- Holds a live welding torch clamp on a robot's tool hub and keeps up to 113 V away from the robot.
- Axes: z up from the hub's axis, x along it from the clamp's middle.
- Hub: flat at z 22, up to 31 mm wide, from x −19 to +19. M5 threads 9 mm deep at x ±9, y 0; 4 mm dowels at (−14, −6) and (14, 6), standing 6 mm proud.
- Clamp: underside at z 62, 60 mm long and 54 mm wide. Its M5 screws come down at x ±23, y 0, reaching 11.5 mm below it; 4 mm dowels at (−16, 10) and (16, −10).
- Load: 30 N m about y, or 260 N sideways at z 89, if the torch hits something.
- The torch point must not shift.
- Conductive dust, spatter, warmth.
- Yearly: 1,000.

Dust will settle on the sides, so the full 40 mm between hub and clamp is solid insulation. Phenolic laminate stands warmth and spatter better than common thermoplastics, and it can be tapped. The block is milled from plate, 60 × 32 mm.

No screw may join both sides. Two M5 screws go down into the hub, with their heads sunk 12 mm. That puts 7 mm of air between heads and clamp. The clamp's own screws end in threads in the laminate, 17 mm deep, and stop 28.5 mm above the hub. The nearest metals of the two sides are a clamp dowel and a hub screw's head, about 6 mm apart.

The moment about y loads the hub's screws most. Tipping over the flat's end at x 19, the far one sees 30 × 28 / (28² + 10²) ≈ 0.95 kN, which an M5 carries easily.

Reamed dowel holes on both faces, true within 0.02 mm, keep the torch point.

The part in CadQuery (millimetres):

```python
"""Insulating block."""

import math
import cadquery as cq

PITCH = 0.8
CLEAR = 5.5

HUB_FLAT = 22
HOLDER_Z = 62
HOLDER = (60, 54)
BLOCK_SCREWS = [(-9, 0), (9, 0)]
HOLDER_SCREWS = [(-23, 0), (23, 0)]
HUB_DOWELS, HOLDER_DOWELS = ((-14, -6), (14, 6)), ((-16, 10), (16, -10))  # they set the block on the hub, and the clamp on the block


def cutter(size, depth, core, drilled_depth):
    """What one tapped or reamed hole takes away, below z = 0."""
    tip = drilled_depth + core / 2 * math.tan(math.radians(20))
    return (
        cq.Workplane("XZ")
        .polyline([
            (0, -tip),
            (core / 2, -drilled_depth),
            (core / 2, -depth),
            (size / 2, -depth),
            (size / 2, 0),
            (0, 0),
        ])
        .close()
        .revolve(360, (0, 0), (0, 1))
    )


part = (
    cq.Workplane("XY", origin=(0, 0, HUB_FLAT))
    .rect(HOLDER[0], 32)
    .extrude(HOLDER_Z - HUB_FLAT)
    .edges("|Z")
    .fillet(5)
)

# hub screw holes and counterbores
part = (
    part.faces(">Z")
    .workplane(origin=(0, 0, HOLDER_Z))
    .pushPoints(BLOCK_SCREWS)
    .cboreHole(CLEAR, 10, 12)
)

# holder threads
thread = cutter(5, 17, 5 - PITCH, 17 + 2.5 * PITCH)
for x, y in HOLDER_SCREWS:
    part = part.cut(thread.translate((x, y, HOLDER_Z)))

# holder dowels
dowel = cutter(4, 6, 3.8, 7)
for x, y in HOLDER_DOWELS:
    part = part.cut(dowel.translate((x, y, HOLDER_Z)))

# hub dowels
dowel = cutter(4, 7, 3.8, 8).mirror("XY")
for x, y in HUB_DOWELS:
    part = part.cut(dowel.translate((x, y, HUB_FLAT)))

result = part
```
